Please design the wrist block of a six-axis arm, 500 a year. The origin is where the bend axis (y) meets the tool axis (x).

- It swings ±120° between fork cheeks at y = ±41.5; the crotch is 85 mm behind.
- A reducer drives it at y = 31: 38 mm pilot, six M4 threads on a 24 mm circle. Its 62 mm case ends at y = 34.
- A 35 × 47 × 7 bearing sits at y = -32.5 to -39.5. Its outer ring is fixed in the block.
- A plate seats at x = 75, with a 57 mm spigot 5 long and four M4 screws on a 77 mm circle at 45°. It is 75 mm square with 17 mm corners.
- The plate carries a motor, 40 mm square with its flats parallel to the plate's sides and 53 mm across corners back to x = 20, then 38 mm down to x = -22, with sockets out to y = -24. Its leads enter along the y axis from the bearing's side.
- A 4 mm gauge pin sets zero at x = 34 on that side.

Peak drive torque is 25 N m.

The block is a hollow box round a motor, with bores on two crossing axes. I sand-cast it in A356 and mill the seats. A cored room 62 mm high and 51 mm wide leaves walls of roughly 6 to 9 mm above, below and behind; the sides are 14 mm thick at the barrel, of which the seats leave 5.5 mm at the least.

The back is a barrel of 39 mm radius about the bend axis, so it clears the crotch at every angle. The nose is 74 mm square with 17 mm corners, to run into the plate. Side faces at ±39.5 leave 2 mm to each cheek.

The output screws can only be reached from inside. A 33 mm bore therefore runs in through the bearing side and faces the far wall to 6 mm. Tools go in there first, the motor leads later. Each screw passes 25 / 0.012 / 6 = 350 N, which friction holds.

The bearing's ring is pressed against a shoulder, and a 1.5 mm relief behind it keeps the inner ring free. The gauge hole is reamed 5 mm deep.

The model, in CadQuery:

```python
"""Wrist body. J5 is the bend axis, J6 the tool axis."""

import math
import cadquery as cq

GAUGE, MARK_DEEP = 4, 5  # at each axis's zero a gauge of this width enters a pair of holes or notches across the joint
DRAFT = 1
STOCK = 2.5
LEAD_IN = 0.5  # chamfer at a pilot and its bore
PRESS = 0.02  # interference of a bearing or pin in its seat; each also stands on a shoulder
FLOAT = 1.5  # end play of a support bearing's sliding ring; the lengths that set it stray 1.2 at most
PITCH = {4: 0.7}
TAP_DRILL = {4: 3.3}
CLEAR = {4: 4.5}
DRILL_POINT = 140

# strain wave unit of J5
GEAR_D, GEAR_LENGTH, GEAR_OUTPUT, GEAR_FLANGE = 62, 27, 38, 6
OUTPUT_PCD, OUTPUT_COUNT, OUTPUT_THREAD = 24, 6, 4
BEARING_D, BEARING_WIDTH = 47, 7  # 6807

FORK_SEAT = 52
J5_MARK = 34
WRIST_R, WRIST_HALF, NOSE, NOSE_R, NOSE_FACE = 39, 39.5, 74, 17, 75
WRIST_ROOM, WRIST_BORE, WRIST_WALL = (51, 62), 57, 6
SCREW_SEAT = 33
PLATE_PCD, PLATE_COUNT, PLATE_THREAD, PLATE_START = 77, 4, 4, 45
J5_INPUT = FORK_SEAT + GEAR_FLANGE
J5_OUTPUT = J5_INPUT - GEAR_LENGTH


def blind_hole(d, depth, core, deep):
    """A hole from the origin down -z: d to its depth, then the drill's core, full to deep, and its point."""
    tip = deep + core / 2 / math.tan(math.radians(DRILL_POINT / 2))
    return (
        cq.Workplane("XZ")
        .polyline([(0, 0), (d / 2, 0), (d / 2, -depth), (core / 2, -depth), (core / 2, -deep), (0, -tip)])
        .close()
        .revolve(360, (0, 0, 0), (0, 1, 0))
        .val()
    )


# skin: a barrel about J5 and a nose along J6, both drafted from the parting at y = 0
slope = math.tan(math.radians(DRAFT))
barrel_r = WRIST_R + 0.7
barrel_end = barrel_r - WRIST_HALF * slope
barrel = (
    cq.Workplane("XY")
    .polyline([(0, -WRIST_HALF), (barrel_end, -WRIST_HALF), (barrel_r, 0), (barrel_end, WRIST_HALF), (0, WRIST_HALF)])
    .close()
    .revolve(360, (0, 0, 0), (0, 1, 0))
)
half = NOSE / 2
nose_high = half + 0.3
nose_edge = nose_high - half * slope
nose = (
    cq.Workplane("YZ")
    .polyline([(0, nose_high), (half, nose_edge), (half, -nose_edge), (0, -nose_high), (-half, -nose_edge), (-half, nose_edge)])
    .close()
    .extrude(NOSE_FACE)
    .edges("|X")
    .edges("<Y or >Y")
    .fillet(NOSE_R)
)

# cast room
wide, high = WRIST_ROOM
room_r = high / 2
back, front = 6 - 15 / 2, 6 + 15 / 2  # centres of its round ends
notch = math.sqrt(room_r**2 - (WRIST_R - front) ** 2)
room = (
    cq.Workplane("XZ")
    .moveTo(WRIST_R, room_r)
    .lineTo(back, room_r)
    .threePointArc((back - room_r, 0), (back, -room_r))
    .lineTo(WRIST_R, -room_r)
    .lineTo(WRIST_R, -notch)
    .threePointArc((front + room_r, 0), (WRIST_R, notch))
    .close()
    .extrude(wide / 2, both=True)
    .faces("<Y or >Y")
    .edges()
    .fillet(6)
)
screw_boss = (
    cq.Workplane("XZ", origin=(0, J5_OUTPUT - WRIST_WALL - 2, 0))
    .circle((SCREW_SEAT - 1) / 2)
    .extrude(-6)
)
motor_core = (
    cq.Workplane("YZ", origin=(WRIST_R - 8, 0, 0))
    .circle((WRIST_BORE - 2 * STOCK - 2) / 2)
    .extrude(NOSE_FACE)
)
room = room.cut(screw_boss).union(motor_core)

# motor room
r = WRIST_BORE / 2
motor_room = (
    cq.Workplane("XY")
    .polyline([(WRIST_R - 3, 0), (WRIST_R - 3, r), (NOSE_FACE - LEAD_IN, r), (NOSE_FACE, r + LEAD_IN), (NOSE_FACE, 0)])
    .close()
    .revolve(360, (0, 0, 0), (1, 0, 0))
)

# bearing, ring relief and screw seat
r = (BEARING_D - PRESS) / 2
relief_r = (BEARING_D - 5) / 2
shoulder = -WRIST_HALF + BEARING_WIDTH
near_bores = (
    cq.Workplane("XY")
    .polyline([
        (0, -WRIST_HALF),
        (r + LEAD_IN, -WRIST_HALF),
        (r, -WRIST_HALF + LEAD_IN),
        (r, shoulder),
        (relief_r, shoulder),
        (relief_r, shoulder + FLOAT),
        (SCREW_SEAT / 2, shoulder + FLOAT),
        (SCREW_SEAT / 2, J5_OUTPUT - WRIST_WALL),
        (0, J5_OUTPUT - WRIST_WALL),
    ])
    .close()
    .revolve(360, (0, 0, 0), (0, 1, 0))
)

# output pilot and reducer room
r = GEAR_OUTPUT / 2
reducer_r = (GEAR_D + 2) / 2
far_bores = (
    cq.Workplane("XY")
    .polyline([
        (0, J5_OUTPUT),
        (r, J5_OUTPUT),
        (r, J5_OUTPUT + 2 - LEAD_IN),
        (r + LEAD_IN, J5_OUTPUT + 2),
        (reducer_r, J5_OUTPUT + 2),
        (reducer_r, WRIST_HALF),
        (0, WRIST_HALF),
    ])
    .close()
    .revolve(360, (0, 0, 0), (0, 1, 0))
)

# J6 plate
plate_hole = blind_hole(PLATE_THREAD, 11, TAP_DRILL[PLATE_THREAD], 11 + 2 * PITCH[PLATE_THREAD])
plate_holes = (
    cq.Workplane("YZ", origin=(NOSE_FACE, 0, 0))
    .polarArray(PLATE_PCD / 2, PLATE_START, 360, PLATE_COUNT)
    .eachpoint(lambda loc: plate_hole.moved(loc), True)
)

# J5 output
output_holes = (
    cq.Workplane("XZ", origin=(0, J5_OUTPUT, 0))
    .polarArray(OUTPUT_PCD / 2, 0, 360, OUTPUT_COUNT)
    .circle(CLEAR[OUTPUT_THREAD] / 2)
    .extrude(WRIST_WALL + STOCK)
)

# J5 zero
zero_hole = blind_hole(GAUGE, MARK_DEEP, GAUGE - 0.2, MARK_DEEP + 1)
zero_holes = (
    cq.Workplane("XZ", origin=(0, -WRIST_HALF, 0))
    .pushPoints([(J5_MARK, 0)])
    .eachpoint(lambda loc: zero_hole.moved(loc), True)
)

result = (
    barrel.union(nose)
    .cut(room)
    .cut(motor_room)
    .cut(near_bores)
    .cut(far_bores)
    .cut(plate_holes)
    .cut(output_holes)
    .cut(zero_holes)
)
```
